Please design the lower half of the gearbox that turns a robot vacuum's side brush. Datum: the brush spindle's axis; x toward the motor, z up from the case's underside, mm.

All shafts lie on y 0: spindle x 0, two gears x 14 and 27, motor pinion x 40. Largest tip radius: 11.4 at the spindle, 10.4 at the gears. The gears turn on fixed 2 x 12 steel pins; their undersides lie at z 2.3 and 5.7. The nylon spindle's 6.0 shaft leaves downward, and its 9 mm shoulder sits at z 2.1. A lid with the motor closes the case at z 13; its bosses hold the upper ends of both pins and of the spindle.

The chassis offers three pillars for 2.9 mm thread-forming screws, tops at z 11.4, at (12, ±17.5) and (60.5, 0). Its floor lies at z -2.5, with a 13 mm hole round the spindle. In that hole a felt ring, 12.6 mm across and 1.5 mm thick, lies between the brush and the case.

Stall torque at the spindle is 0.19 N m, at 128 rpm running. Hair and dust attack from below. Left and right drives share the part: 600,000 a year.

Acetal lets the nylon spindle run straight in the case, so no bush is needed. A boss 10 mm across reaches 2.5 mm below the case, which makes the bearing 4.5 mm long and brings its mouth down to the chassis floor's level, leaving little for hair to wrap round. The bore is 6.1 mm at the mouth and widens slightly upward for draft.

The tub is a long oval, moulded with 1.7 mm walls and a 2 mm floor; inside it is 12.1 mm in radius at the rim. The largest gear runs low, from z 2.5, where the draft and the floor's 1 mm fillet bring the wall in to 11.8 mm; it still clears by 0.4 mm. The case is symmetrical about the line of shafts, so it fits both sides.

Each pin is pressed into a 1.98 mm hole in its own post. The taller post also lifts the second gear to its level. Under the first gear there is no height for a post, so that one reaches 1.5 mm below the floor to gain grip.

Three ears, 1.6 mm thick and flush with the rim, rest on the pillars, and the same screws clamp the lid.

CAD program (CadQuery, mm):

```python
"""Side gear case."""

import math
import cadquery as cq

SKIN = 2.0
SKIN_FILLET = SKIN / 2
RIB_FILLET = 0.6
DRAFT = 1.0
TALL = 0.6
CLEAR = 3.2

SIDE_H = 13
SIDE_WALL = 1.7
SIDE_MODULE, SIDE_PINION, SIDE_WHEEL, SIDE_OUT = 0.5, 12, 40, 44
SIDE_AXES = [0] + [SIDE_MODULE * (SIDE_PINION + SIDE_OUT + k * (SIDE_PINION + SIDE_WHEEL)) / 2 for k in range(3)]
SIDE_EARS, SIDE_EAR_Z = [(12, 17.5), (12, -17.5), (60.5, 0)], SIDE_H - 1.6


def side_outline(z, grow=0.0):
    d = 2 * (13.8 + grow)
    return cq.Workplane("XY", origin=(SIDE_AXES[3] / 2, 0, z)).slot2D(SIDE_AXES[3] + d, d)


def cup(z0, z1, r, grow=0.0):
    """The outline drawn from z0 down to z1, with the edges at z1 rounded: the outside of a tub, or the room in it."""
    return side_outline(z0, grow).extrude(z1 - z0, taper=DRAFT).faces("<Z").edges().fillet(r)


def cone(point, z0, z1, d, draft=DRAFT):
    """A round post from z0 to z1, d across at its tip."""
    high = abs(z1 - z0)
    root = d / 2 + high * math.tan(math.radians(draft))
    way = cq.Vector(0, 0, 1 if z1 > z0 else -1)
    return cq.Workplane(obj=cq.Solid.makeCone(root, d / 2, high, cq.Vector(*point, z0), way))


def rod(points, z0, z1, d):
    """Straight round posts from z0 to z1."""
    return cq.Workplane("XY", origin=(0, 0, z0)).pushPoints(points).circle(d / 2).extrude(z1 - z0)


CENTRE = (0, 0)
PIN_SEAT = 1.98
SIDE_PINS, SIDE_PIN_Z = [(x, 0) for x in SIDE_AXES[1:3]], (-0.3, 2)

case = cup(SIDE_EAR_Z, 0, SKIN_FILLET + SIDE_WALL)
case = case.union(side_outline(SIDE_EAR_Z).extrude(SIDE_H - SIDE_EAR_Z))
for x, y in SIDE_EARS:
    foot_x, foot_y = min(x, SIDE_AXES[3] + 9), y / 2
    ear = (
        cq.Workplane("XY", origin=((x + foot_x) / 2, (y + foot_y) / 2, SIDE_EAR_Z))
        .slot2D(math.dist((x, y), (foot_x, foot_y)) + 7.2, 7.2, 90 if y else 0)
        .extrude(SIDE_H - SIDE_EAR_Z)
    )
    case = case.union(ear)
case = case.cut(cup(SIDE_H, SKIN, SKIN_FILLET, -SIDE_WALL))

case = case.union(cone(CENTRE, 1, -2.5, 10))
case = case.edges(cq.selectors.BoxSelector((-6, -6, -0.1), (6, 6, 0.1), boundingbox=True)).fillet(RIB_FILLET)
case = case.cut(cone(CENTRE, 3, -3, 6.1, TALL))

case = case.union(rod(SIDE_PINS[:1], -1.5, 2.15, 4.2))
case = case.union(cone(SIDE_PINS[1], 1, 5.55, 4.1))
for pin, z, foot in zip(SIDE_PINS, (2.15, 5.55), SIDE_PIN_Z):
    case = case.cut(rod([pin], foot, z, PIN_SEAT))
    case = case.cut(cone(pin, z, z - 0.3, PIN_SEAT, 45))
case = case.cut(rod(SIDE_EARS, SIDE_H - 3, SIDE_H, CLEAR))

result = case
```
